- Hangs a gearbox and its stepper under a machine's deck, and lets them slide to tension the drive belt.
- Datum: the gearbox shaft's axis and the gearbox's mounting face.
- Gearbox: 60 mm flange, 50 mm pilot 3 mm long, four M5 threads on a 70 mm circle, 14 mm shaft.
- Deck underside: 47 mm above the axis. The plate must slide at least 3 mm each way along it. The deck is 10 mm thick and has two slots for M5 screws, 13 x 5.5 mm, with their middles 28 mm apart along the slide and 5 mm in front of the mounting face.
- In line with the plate: ahead, a like plate for a servo, whose rear edge is 34.5 mm forward of the axis and which slides as far, toward this one, to tension its own belt; behind, an 18 mm axle, 46 mm behind the axis and 25 mm below it, with a pulley whose 30 mm hub begins 11 mm in front of the mounting face and has a set screw standing 1.5 mm proud.
- A pulley hub begins 11 mm in front of the mounting face.
- A tensioning screw pushes horizontally on the plate's rear edge, 35 mm above the axis and 32 mm behind it, 5 mm in front of the mounting face.
- Loads: belt pull of about 580 N, 29 mm in front of the mounting face, rearward and 28° downward; motor and gearbox weigh 1.8 kg, centred 72 mm behind the mounting face.
- 300 a year, indoors, inside a closed base.

A flat plate between the flange and the pulley does the job. The hub leaves 11 mm, so the plate is 10 mm thick and clears it by 1 mm.

The plate is 62 x 79 mm. The width puts its rear edge 32 mm from the axis, where the tensioning screw meets it, and its forward edge 30 mm from the axis, flush with the gearbox flange. That leaves at least 5 mm of metal beside the 50 mm pilot bore. Four 5.5 mm holes let screws pass from the front into the gearbox.

With its forward edge at 32 mm too, the plate couldn't slide its 3 mm forward: the servo's plate would be only 34.5 - 32 = 2.5 mm ahead, and comes nearer as its own belt is tensioned. The 2 mm cut makes that 4.5 mm, still too little for both to slide 3 mm, so the servo plate's designer is asked to cut that plate's rear edge back by 2 mm as well. The 6.5 mm between them then lets both slide 3 mm, and 2.5 mm of wall stays beside the flange holes. Rearward, the axle leaves the plate 5 mm, which is enough, but on the plate's face the head of the lower rear gearbox screw couldn't go 3 mm: it is 8.5 mm wide and reaches 29 mm behind the axis, and the hub on the axle begins at 46 - 15 = 31 mm, or 29.5 mm where its set screw passes. That hole is therefore counterbored from the front, 10 mm wide and 5.5 mm deep, so that the head lies below the plate's face and the hub clears it. It keeps 2.2 mm of wall to the rear edge, and takes a screw 4 mm shorter than the other three.

Two M5 threads in the top edge, 28 mm apart, hang it from the deck. The belt levers the plate about its rear top corner: 510 N x 35 mm + 277 N x 32 mm = 27 N m, which puts about 500 N on the farther screw. The belt runs 24 mm in front of the plate's middle, which tilts it by 277 N x 24 mm = 6.6 N m, less 1.4 N m from the overhung motor: about 530 N more on each screw. The rearward pull also twists the plate about the vertical, by 510 N x 24 mm = 12 N m, or about 440 N sideways at each screw. The slots have 0.5 mm of play, so friction must hold this: at 0.15 it takes 2.9 kN, and with the 1 kN of pull each screw needs about 4 kN of clamp, which 4 N m of torque gives. M5 in the middle of 10 mm keeps 2.5 mm of wall on each side.

It is milled from 6061-T6 bar, since the pilot needs a true bore. A 0.5 mm lead-in helps the gearbox enter.

The model, in CadQuery:

```python
"""Gearbox plate, drawn from the gearbox shaft's axis and the mounting face: z runs toward the pulley, y up and x rearward.

The deck's and the motor's heights below are the machine's, with z up from the floor.
"""

import math
import cadquery as cq

PITCH = {3: 0.5, 4: 0.7, 5: 0.8, 6: 1, 8: 1.25}
CLEAR = {3: 3.4, 4: 4.5, 5: 5.5, 6: 6.6, 8: 9}
DECK_TOP = 132
DECK_T = 10
DECK_LOW = DECK_TOP - DECK_T
MOTOR_Z, MOTOR_PLATE_T, MOTOR_PLATE_W = 75, 10, 64
FRONT_CUT = 2  # off the forward edge, so that this plate and the servo's can both slide
SCREW_BORE_D, SCREW_BORE_DEPTH = 10, 5.5  # sinks an M5 cap screw's head
PILOT_D = 50
BOLT_CIRCLE = 70
BOTH = (-1, 1)


def tap(place, d, depth):
    """A blind thread down along -y, with three pitches of tap drill and the drill's point under it."""
    core, bottom = (d - PITCH[d]) / 2, depth + 3 * PITCH[d]
    return (
        cq.Workplane("XY", origin=place)
        .polyline([(0, 0), (d / 2, 0), (d / 2, -depth), (core, -depth), (core, -bottom), (0, -bottom - 0.6 * core)])
        .close()
        .revolve(360, (0, 0), (0, 1))
    )


def square(size):
    return [(u * size / 2, v * size / 2) for u in BOTH for v in BOTH]


FLANGE_HOLES = square(BOLT_CIRCLE / math.sqrt(2))

top, half = DECK_LOW - MOTOR_Z, MOTOR_PLATE_W / 2
front = half - FRONT_CUT

# Takes a 60 mm servo flange.
plate = (
    cq.Workplane("XY")
    .polyline([(-front, top), (-front, -half), (half, -half), (half, top)])
    .close()
    .extrude(MOTOR_PLATE_T)
    .edges("|Z and <Y")
    .fillet(4)
    .faces(">Z")
    .workplane(origin=(0, 0, 0))
    .hole(PILOT_D)
    .faces("<Z")
    .edges(cq.selectors.RadiusNthSelector(-1))
    .chamfer(0.5)
    .faces(">Z")
    .workplane(origin=(0, 0, 0))
    .pushPoints(FLANGE_HOLES)
    .hole(CLEAR[5])
    .pushPoints([FLANGE_HOLES[2]])
    .cboreHole(CLEAR[5], SCREW_BORE_D, SCREW_BORE_DEPTH)  # the lower rear screw's head passes behind the axle pulley's hub
)

for k in BOTH:
    plate = plate.cut(tap((k * 14, top, MOTOR_PLATE_T / 2), 5, 10.5))

result = plate
```
